Design the rear end piece of a 40 mm square servo motor, 20,000 a year, which holds the fixed bearing and carries the encoder. From its front face, a 19 x 6 mm bearing lies at 0 to 6 mm, clamped by a plate in front with two M2 screws from behind (24 mm circle, -30°); the frame has a 36 mm bore, a 2 mm dowel standing out 2 mm at (10.5, -17.5), and M3 tie screws at (-15, 15) and (15, -15) with head seats at 2 mm. Behind, a 29.9 mm encoder holder stands at 7.5 mm with two M2 screws (25 mm circle, 30°) and a 1.5 mm peg at 13.8 mm radius, 90°; a cover seats at 6 mm with two M2.5 screws (38.6 mm circle, -30°) and squeezes a gasket of 33.6 mm bore, and its cable boss reaches out to y = 22.2 mm between x = -17.3 and -4.5 mm. An earth lug needs an M3 thread beyond the +y side, the motor's M4 mounting screws and their key pass the corners at (16.3, 16.3) and (-16.3, -16.3), and the bearing brings 31 N radially, 79 N rearward and 29 N forward.

With this many steps and pockets on two faces, a die casting in A380 leaves only the front face, the fits and the holes to machine. The front face is turned and stays bare, because the frame is earthed through it. The spigot and bearing seat are turned in one chucking, so the bearing runs true to the frame.

Rearward thrust meets a lip 1.5 mm thick with a 16 mm bore. The casting is cut back 0.15 mm round the seat, so the bearing stands proud and the clamp plate always presses on it, not on the casting.

The lip's rear face is the floor for the encoder holder. A raised ring bored to 30 mm centres the holder over a depth of 2 mm. Four pockets cored between 7 mm webs lighten the front, and the webs keep metal round the small screws. Tie-screw heads sink 4 mm and leave 2 mm beneath them. The earth tab is 15 mm wide and 3.5 mm thick, and rises 6.7 mm above the side; the gasket under the cover's cable boss lies on it.

The part in FreeCAD (millimetres):

```python
"""Rear bracket."""

import FreeCAD as App
import Part
from FreeCAD import Vector
from math import asin, cos, degrees, radians, sin, tan

SIDE, CORNER_R = 40, 2.5
GROOVE_OFF, GROOVE_R, GROOVE_EDGE_R = 12, 5, 1.2  # two corner grooves let the motor's M4 mounting screws and their key pass
BRACKET_L = 6
DRAFT, CORE_DRAFT, LEAD_IN = 1, 3, 0.3
TIE_OFF = 15
TIE_HOLE = 3.4
TIE_SPOTS = [(-TIE_OFF, TIE_OFF), (TIE_OFF, -TIE_OFF)]
DOWEL_SPOT = (10.5, -17.5)
DOWEL_OUT = 2
DOWEL_HOLE = 2.1
DOWEL_ROOM = 0.6
SPIGOT_D = 35.97
TAB_FROM, TAB_TO, TAB_TOP, TAB_T, TAB_R = -3.7, -18.7, 26.7, 3.5, 2.5
EARTH_SPOT = (-15.3, 23.6)
EARTH_D = 3
TIE_HEAD_BORE, TIE_HEAD_DEPTH, REAR_SPIGOT_L, LIP_BORE, LIP_T = 6, 4, 1.5, 16, 1.5
FLOOR_L = BRACKET_L + LIP_T  # the floor inside the register is the bearing's shoulder
REGISTER_D, REGISTER_BORE, REGISTER_L = 33.2, 30, 3.5  # bored to centre the holder; its outside centres the gasket
REAR_POCKET_D, REAR_POCKET_DEPTH, REAR_WEB_W = (23.2, 31), 4.4, 7
ENCODER_TURN = 30  # the board's header lies square to the cable exit
RETAINER_PCD = 24
RETAINER_HOLE = 2.4
RETAINER_TURN = -30
BEARING_PROUD = 0.15  # the outer ring stands so far out of its seat, and the retainer always clamps it
COVER_PCD = 38.6
COVER_ANGLE = -30
COVER_SCREW_D = 2.5
REAR_BEARING = (6, 19, 6, 10.2, 10.7)
PEG_PCD = 27.6
PEG_HOLE = 1.6
FOOT_PEG_ANGLE = 60
BOARD_PCD = 25
BOARD_SCREW_D = 2


def polar(r, angle):
    return r * cos(radians(angle)), r * sin(radians(angle))


def pair(pcd, angle):
    return [polar(pcd / 2, angle), polar(pcd / 2, angle + 180)]


COVER_SPOTS = pair(COVER_PCD, COVER_ANGLE)
RETAINER_SPOTS = pair(RETAINER_PCD, RETAINER_TURN)
BOARD_SPOTS = pair(BOARD_PCD, ENCODER_TURN)
FOOT_PEG_SPOT = polar(PEG_PCD / 2, ENCODER_TURN + FOOT_PEG_ANGLE)


def rounded(corners, z):
    """A closed wire at height z from square corners (x, y) or (x, y, radius)."""
    points = [Vector(c[0], c[1], z) for c in corners]
    bends = []
    for i, corner in enumerate(corners):
        p = points[i]
        r = corner[2] if len(corner) > 2 else 0
        back = (points[i - 1] - p).normalize()
        ahead = (points[(i + 1) % len(points)] - p).normalize()
        bends.append((r, p + back * r, p + (back + ahead) * (r * (1 - cos(radians(45)))), p + ahead * r))
    edges = []
    for i, (r, start, middle, end) in enumerate(bends):
        edges.append(Part.LineSegment(bends[i - 1][3], start).toShape())
        if r:
            edges.append(Part.Arc(start, middle, end).toShape())
    return Part.Wire(edges)


def body_outline(z, inset=0.0):
    """The motor's section: a square with two grooved corners."""
    h, g = SIDE / 2 - inset, GROOVE_OFF - inset
    edge_r = GROOVE_EDGE_R - inset
    half = [(h, -h, CORNER_R - inset), (h, g, edge_r), (g, g, GROOVE_R + inset), (g, h, edge_r)]
    return rounded(half + [(-x, -y, r) for x, y, r in half], z)


def tab_outline(z, inset=0.0):
    """The earth tab's section; its foot lies inside the body."""
    foot, top = SIDE / 2 - CORNER_R + inset, TAB_TOP - inset
    right, left = TAB_FROM - inset, TAB_TO + inset
    return rounded([(right, foot), (right, top, 1 - inset), (left, top, TAB_R - inset), (left, foot)], z)


def drafted(outline, z, length, angle=DRAFT):
    """A flat outline drawn out along z; it narrows by the angle as it goes."""
    wires = [outline(z), outline(z + length, abs(length) * tan(radians(angle)))]
    if length < 0:
        wires.reverse()
    return Part.makeLoft(wires, True, True)


def drill_point(d):
    return d / 2 / tan(radians(59))


def lathe(profile):
    """A round body from its half section (r, z)."""
    points = [Vector(r, 0, z) for r, z in profile]
    face = Part.Face(Part.makePolygon(points + points[:1]))
    return face.revolve(Vector(0, 0, 0), Vector(0, 0, 1), 360)


def dowel_hole():
    """The room in a casting for the frame's dowel, from z = 0 upward."""
    r, depth = DOWEL_HOLE / 2, DOWEL_OUT + DOWEL_ROOM
    return lathe([(0, 0), (r + LEAD_IN, 0), (r, LEAD_IN), (r, depth), (0, depth + drill_point(DOWEL_HOLE))])


def bracket_body():
    """The rear bracket as cast, without its spigot; it is widest at the gasket face."""
    lean = tan(radians(CORE_DRAFT))
    bore, outer, top = REGISTER_BORE / 2, REGISTER_D / 2 - REGISTER_L * lean, BRACKET_L + REGISTER_L
    body = drafted(body_outline, BRACKET_L, -BRACKET_L)
    tab = drafted(tab_outline, BRACKET_L, -TAB_T)  # earth tab
    register = lathe([(0, BRACKET_L), (REGISTER_D / 2, BRACKET_L), (outer, top - LEAD_IN), (outer - LEAD_IN, top),
                      (bore + LEAD_IN, top), (bore, top - LEAD_IN), (bore, FLOOR_L), (0, FLOOR_L)])  # register and floor
    return body.fuse(tab).fuse(register).removeSplitter()


def pocket_outline(half, z, inset=0.0):
    """A pocket's section about the x axis, between webs at -half and +half degrees."""
    inner, outer = REAR_POCKET_D[0] / 2 + inset, REAR_POCKET_D[1] / 2 - inset
    r = 1.4 - inset
    off = REAR_WEB_W / 2 + inset + r
    # centres of the corner rounds, seen from the web's own axis
    a_in, a_out = degrees(asin(off / (inner + r))), degrees(asin(off / (outer - r)))
    c_in, c_out = Vector(*polar(inner + r, a_in), z), Vector(*polar(outer - r, a_out), z)
    turn = App.Rotation(Vector(0, 0, 1), -half)
    p = [turn.multVec(centre + Vector(*polar(r, angle), 0)) for centre, angle in (
        (c_in, 180 + a_in), (c_in, 225 + a_in / 2), (c_in, 270),
        (c_out, 270), (c_out, 315 + a_out / 2), (c_out, a_out))]
    q = [Vector(v.x, -v.y, v.z) for v in p]
    return Part.Wire([curve.toShape() for curve in (
        Part.Arc(p[0], p[1], p[2]),
        Part.LineSegment(p[2], p[3]),
        Part.Arc(p[3], p[4], p[5]),
        Part.Arc(p[5], Vector(outer, 0, z), q[5]),
        Part.Arc(q[5], q[4], q[3]),
        Part.LineSegment(q[3], q[2]),
        Part.Arc(q[2], q[1], q[0]),
        Part.Arc(q[0], Vector(inner, 0, z), p[0]))])


def bracket_pockets():
    """Four cored pockets between the screw webs"""
    pockets = []
    for start, end in ((RETAINER_TURN, ENCODER_TURN), (ENCODER_TURN, RETAINER_TURN + 180)):
        half = (end - start) / 2
        pocket = drafted(lambda z, inset=0.0: pocket_outline(half, z, inset), -1, REAR_POCKET_DEPTH + 1, CORE_DRAFT)
        rim = [e for e in pocket.Edges if e.CenterOfMass.z > REAR_POCKET_DEPTH - 0.01]
        pocket = pocket.makeFillet(0.8, rim)
        for angle in (0, 180):
            pockets.append(pocket.rotated(Vector(0, 0, 0), Vector(0, 0, 1), (start + end) / 2 + angle))
    return pockets


seat, width, c, spigot = REAR_BEARING[1] / 2, REAR_BEARING[2], LEAD_IN, SPIGOT_D / 2
bracket = bracket_body()
bracket = bracket.fuse(lathe([(spigot - 1.5, 0), (spigot - 1.5, -REAR_SPIGOT_L), (spigot - c, -REAR_SPIGOT_L),
                              (spigot, c - REAR_SPIGOT_L), (spigot, 0)])).removeSplitter()  # spigot
for pocket in bracket_pockets():
    bracket = bracket.cut(pocket)
bracket = bracket.cut(lathe([(0, 0), (spigot - 1.5, 0), (spigot - 1.5, BEARING_PROUD), (seat + c, BEARING_PROUD),
                             (seat, BEARING_PROUD + c), (seat, width), (LIP_BORE / 2, width),
                             (LIP_BORE / 2, FLOOR_L), (0, FLOOR_L)]))  # bearing seat H7
for x, y in TIE_SPOTS:
    bracket = bracket.cut(Part.makeCylinder(TIE_HOLE / 2, BRACKET_L, Vector(x, y, 0)))
    bracket = bracket.cut(Part.makeCylinder(TIE_HEAD_BORE / 2, TIE_HEAD_DEPTH, Vector(x, y, BRACKET_L - TIE_HEAD_DEPTH)))
for spots, d in ((COVER_SPOTS, COVER_SCREW_D), (RETAINER_SPOTS, RETAINER_HOLE), (BOARD_SPOTS, BOARD_SCREW_D), ([EARTH_SPOT], EARTH_D), ([FOOT_PEG_SPOT], PEG_HOLE)):
    for x, y in spots:
        bracket = bracket.cut(Part.makeCylinder(d / 2, FLOOR_L, Vector(x, y, 0)))
bracket = bracket.cut(dowel_hole().translated(Vector(*DOWEL_SPOT, 0)))

result = bracket.removeSplitter()
Part.show(result)
```
